This one-piece wing carries a beginner's radio-controlled airplane of up to 140 g. Datum: underside of the root at the leading edge, on the centre line; y aft, z up.

- Glide at no more than 8 m/s; span at most 850 mm; wing alone at most 25 g.
- No ailerons: the wing must bank the airplane when it is yawed.
- Pull-out at six times the weight.
- Spar: two tubes 3 mm in diameter and 250 long, starting 3 mm from the centre and rising 5° outward, at y 29, z 5. A 3.9 mm sleeve joins them, 35 mm to each side. All go in from below, under a flush strip 520 x 26 x 3 mm.
- Screws at (±12, 10) and (0, 53), in bushes 4.8 mm in diameter and 6 high, with a top flange 7.5 x 1.2.
- A motor pod 29 mm wide stands behind y 62.
- 20,000 a year.

Steam-moulded polypropylene bead foam at 40 g/l survives knocks. About 0.074 m² at a mean depth of 7.5 mm, less the strip's recess, weighs some 20 g.

That area comes from a 770 mm span and a 104 mm chord. At 140 g and 8 m/s it needs a lift coefficient of 1.37 / (39.2 × 0.074) = 0.47, easy for a flat-bottomed section 10% thick. Dihedral of 5° matches the spar, and the tips sweep up 14 mm more, so that yaw rolls the wing.

The section is about 10.6 mm deep at the spar, which leaves 3.5 mm of foam above the sleeve's channel. Channels and strip recess open downward, so the mould forms them without slides. Stepped holes seat the bushes' flanges.

A notch 36 mm wide from y 61 clears the pod by 3.5 mm on each side. The trailing edge is 3 mm thick, so that beads fill it.

CAD program (CadQuery, mm):

```python
"""Wing."""

import math
import cadquery as cq

WALL = 1.2
VENT_D, VENT_DEEP = 3.5, 0.25  # marks that the steam vents of the moulds leave on the undersides
CHORD = 104
SPAN = 770
PANEL = 235
DIHEDRAL, TIP_FROM, TIP_SWEEP = 5, 262, 14  # the tips curve up from TIP_FROM on
WING_T, NOSE_Z = 10.5, 2.5
EDGE_T = 3
TIP = [  # leading edge x and y, trailing edge x, thickness
    (PANEL, 0, PANEL, WING_T), (261, 2, 261, 10.3), (294, 6.5, 294, 9.6), (328, 14.5, 329, 8.6), (354, 22.5, 357, 7.5),
    (367, 29, 371, 6.5), (376, 39, 380, 5.2), (380, 52, SPAN / 2, 4)]
CAMBER = [(0, 0), (0.015, 0.25), (0.06, 0.54), (0.15, 0.84), (0.3, 1), (0.5, 0.9), (0.75, 0.52), (1, 0)]
CHIN = [(0.115, 0), (0.05, 0.16), (0.012, 0.55)]
NOTCH_W, NOTCH_Y = 36, 61
COVER_L, COVER_W, COVER_T, COVER_R, COVER_Y = 520, 26, 3, 5, 29
SPAR_D = 3
SPAR_L = 250
SPAR_GAP = 3
JOINER_D = 3.9
JOINER_LEG = 35
WING_VENTS = [(257, 55), (276, 34), (276, 77), (298, 57), (315, 40), (315, 77), (332, 31), (332, 64), (332, 95), (350, 53), (353, 85), (367, 46), (374, 72)]
FRONT_SCREW_X, FRONT_SCREW_Y, REAR_SCREW_Y = 12, 10, 53
BUSH_D = 4.8
BUSH_H = 6
BUSH_FLANGE = 7.5
SLOPE = math.tan(math.radians(DIHEDRAL))


def eased(rows, count):
    """Rows at even steps, on curves through the given ones that never overshoot them."""
    steps = [math.hypot(b[0] - a[0], max(abs(v - u) for u, v in zip(a[1:4], b[1:4]))) for a, b in zip(rows, rows[1:])]
    rates = [[(v - u) / h for u, v in zip(a, b)] for a, b, h in zip(rows, rows[1:], steps)]
    slopes = [rates[0], *([2 * p * q / (p + q) if p * q > 0 else 0 for p, q in zip(a, b)] for a, b in zip(rates, rates[1:])), rates[-1]]
    out = []
    for i in range(count):
        s, k = i * sum(steps) / (count - 1), 0
        while k < len(steps) - 1 and s > steps[k]:
            s, k = s - steps[k], k + 1
        t, h = s / steps[k], steps[k]
        out.append([(1 + 2 * t) * (1 - t) ** 2 * a + t * (1 - t) ** 2 * h * p + t * t * (3 - 2 * t) * b + t * t * (t - 1) * h * q
                    for a, b, p, q in zip(rows[k], rows[k + 1], slopes[k], slopes[k + 1])])
    return out


def turned(profile):
    """A body of revolution about z, from a profile of (radius, z)."""
    return cq.Workplane("XZ").polyline(profile).close().revolve(360, (0, 0, 0), (0, 1, 0))


def vent_mark():
    """A shallow dimple in a face at z = 0 that looks down."""
    return turned([(0, -1), (VENT_D / 2 + 1, -1), (VENT_D / 2 - VENT_DEEP, VENT_DEEP), (0, VENT_DEEP)])


def wing_rise(x):
    """Height of the wing's underside, x out from the middle."""
    return abs(x) * SLOPE + TIP_SWEEP * (max(abs(x) - TIP_FROM, 0) / (SPAN / 2 - TIP_FROM)) ** 2


def aerofoil(x_front, y_front, x_rear, thick):
    front, rear = cq.Vector(x_front, y_front, wing_rise(x_front)), cq.Vector(x_rear, CHORD - 1, wing_rise(x_rear))
    at = lambda u, height: front + (rear - front) * u + cq.Vector(0, 0, height)
    nose = NOSE_Z + (EDGE_T / 2 - NOSE_Z) * y_front / CHORD
    points = [at(u, nose * f) for u, f in CHIN] + [at(u, nose + (EDGE_T - nose) * u + (thick - nose) * f) for u, f in CAMBER]
    steps = [0, 0.075, 0.125, 0.16, 0.2, 0.26, 0.36, 0.5, 0.68, 0.9, 1.12]
    curve = cq.Edge.makeSpline(points, tangents=[front - rear, points[-1] - points[-2]], parameters=steps)
    edge = cq.Edge.makeSpline([points[-1], at(1, EDGE_T / 2) + (rear - front).normalized(), rear], parameters=[0, 0.5, 1])
    return cq.Wire.assembleEdges([curve, edge, cq.Edge.makeLine(rear, points[0])])


def vee_band(low, high):
    """What lies between two heights above the inner wing's underside."""
    x = COVER_L / 2 + 5
    return (
        cq.Workplane("XZ")
        .polyline([(0, low), (x, x * SLOPE + low), (x, x * SLOPE + high), (0, high), (-x, x * SLOPE + high), (-x, x * SLOPE + low)])
        .close()
        .extrude(-CHORD)
    )


def wing_strip(length, width, radius, low, high):
    return (
        cq.Workplane("XY", origin=(0, COVER_Y, -5))
        .rect(length, width)
        .extrude(45)
        .edges("|Z")
        .fillet(radius)
        .intersect(vee_band(low, high))
    )


WING_SCREWS = [(FRONT_SCREW_X, FRONT_SCREW_Y), (-FRONT_SCREW_X, FRONT_SCREW_Y), (0, REAR_SCREW_Y)]
SPAR_Z = COVER_T + JOINER_D / 2 + 0.05


def wing_skin():
    inner = cq.Solid.makeLoft([aerofoil(x, 0, x, WING_T) for x in (0, PANEL)], True)
    tip = cq.Solid.makeLoft([aerofoil(*row) for row in eased(TIP, 16)])
    half = cq.Workplane(obj=inner).union(cq.Workplane(obj=tip))
    wing = half.union(half.mirror("YZ"))

    notch = (  # notch round the motor pod
        cq.Workplane("XY", origin=(0, NOTCH_Y + CHORD / 2, -2))
        .rect(NOTCH_W, CHORD)
        .extrude(20)
        .edges("|Z")
        .fillet(3)
    )
    wing = wing.cut(notch)

    hole, well = BUSH_D / 2 + 0.05, BUSH_FLANGE / 2 + 0.1
    seat = turned([(0, -2), (hole, -2), (hole, BUSH_H - WALL), (well, BUSH_H - WALL), (well + 0.4, BUSH_H + 8), (0, BUSH_H + 8)])
    for x, y in WING_SCREWS:  # seats of the bushes
        wing = wing.cut(seat.translate((x, y, wing_rise(x))))

    lean = lambda x: math.degrees(math.atan(wing_rise(x + 0.5) - wing_rise(x - 0.5)))
    mark = vent_mark().val()
    marks = [mark.moved(cq.Location(cq.Vector(x, y, wing_rise(x)), cq.Vector(0, 1, 0), -lean(x))) for x, y in both_sides(WING_VENTS)]
    return wing.cut(cq.Compound.makeCompound(marks))


def wing_hollows():
    """The recess for the spar cover, and above it the channels of spar and joiner."""
    return [wing_strip(COVER_L + 0.6, COVER_W + 0.6, COVER_R + 0.3, -1, COVER_T), wing_strip(2 * (SPAR_L + SPAR_GAP + 1), SPAR_D + 0.1, 1, 1, SPAR_Z + SPAR_D / 2 + 0.05),
            wing_strip(2 * (JOINER_LEG + 1), JOINER_D + 0.1, 1, 2, SPAR_Z + JOINER_D / 2 + 0.15)]


def both_sides(points):
    return [*points, *[(-x, y) for x, y in points[::-1]]]


wing = wing_skin()
for hollow in wing_hollows():
    wing = wing.cut(hollow)

result = wing
```
